A 5C collet must not turn in its spindle while the draw tube is screwed on to it. A key in the spindle's wall enters the collet's groove. Radii are from the spindle's axis.

- Collet: 31.75 mm across, with a groove 3.2 wide; the key should reach 1 to 1.5 mm into it.
- Spindle wall: radius 15.88 to 28.96. The hole through it may be shaped to suit.
- A collar turns closely round the spindle at radius 29. It has one 5.5 mm hole that can be brought over the key.
- The key must be replaceable through that hole, with the spindle in place.
- If the collet slips in its seat, the cut's 25 N m comes on the key: 1.6 kN.
- Coolant and fine chips; 1,000 a year.

Replacement through a 5.5 mm hole calls for a headless screw, here M5, with a slot for a small screwdriver.

The tip is a plain 3 mm dog, which leaves 0.2 mm of play in the groove. Behind it the neck widens to 3.8 mm, and this shoulder seats on a step in the wall at radius 19.5. So the tip always ends at 14.6, 1.3 mm into the groove, however hard the screw is tightened. The thread takes up the outer 5.3 mm and ends at radius 28.3, safely below the turning collar.

In the worst case the dog is sheared by 1,640 N over 7.1 mm², or 230 MPa. It is turned from 42CrMo4 and hardened to about 45 HRC, which carries that shear and stays tough enough not to snap. But the load also bends the dog, so the wall must back it near the bore. Held by its shoulder alone, 4.26 mm from the load, it would see about 2,600 MPa, twice what this steel yields at. The spindle's hole is still drawn 3.2 mm, and in it the dog would bend for good before it had crossed the 0.1 mm gap. So the spindle's designer is asked to change it to 3.02 mm, reamed, from the bore to the step, before the spindle is made. The dog yields once it has bent 0.02 mm at the bore, but it then meets the wall after 0.01 mm, with about 670 MPa at its shoulder. From there on the load stands only 0.64 mm out from the wall, and bends the dog there with 400 MPa. The neck between shoulder and thread is plain, so no thread has to run up to the seat.

The part in build123d (millimetres):

```python
"""Collet key."""

from build123d import *

COLLET_KEY_D = 3  # needs the spindle's hole reamed to 3.02, to back it near the bore
COLLET_KEY_TIP = 14.6
COLLET_KEY_THREAD = 5
COLLET_KEY_NECK_D = 3.8
COLLET_KEY_SLOT = 1
COLLET_KEY_SEAT = 19.5
COLLET_KEY_NECK_END = 23
COLLET_KEY_TOP = 28.3
HANGING = (Align.CENTER, Align.CENTER, Align.MAX)


def outline(*corners):
    """A face through the corners (x, y), or (x, y, radius) where one is rounded."""
    with BuildSketch() as sketch:
        Polygon(*[c[:2] for c in corners], align=None)
        for x, y, radius in (c for c in corners if len(c) == 3):
            fillet(sketch.vertices().sort_by_distance((x, y, 0))[0], radius)
    return sketch.face()


def section(*corners):
    """The half section of a turned piece, from (diameter, station) corners."""
    return Plane.XZ * outline(*[(c[0] / 2, *c[1:]) for c in corners])


def collet_key_profile():
    return [(COLLET_KEY_D - 0.4, COLLET_KEY_TIP), (COLLET_KEY_D, COLLET_KEY_TIP + 0.2), (COLLET_KEY_D, COLLET_KEY_SEAT), (COLLET_KEY_NECK_D, COLLET_KEY_SEAT),
            (COLLET_KEY_NECK_D, COLLET_KEY_NECK_END - 0.6), (COLLET_KEY_THREAD, COLLET_KEY_NECK_END), (COLLET_KEY_THREAD, COLLET_KEY_TOP)]


with BuildPart() as key:
    revolve(section((0, COLLET_KEY_TIP), *collet_key_profile(), (0, COLLET_KEY_TOP)), Axis.Z)
    with Locations((0, 0, COLLET_KEY_TOP)):
        Box(2 * COLLET_KEY_THREAD, COLLET_KEY_SLOT, 1.5 * COLLET_KEY_SLOT, align=HANGING, mode=Mode.SUBTRACT)

result = key.part
```
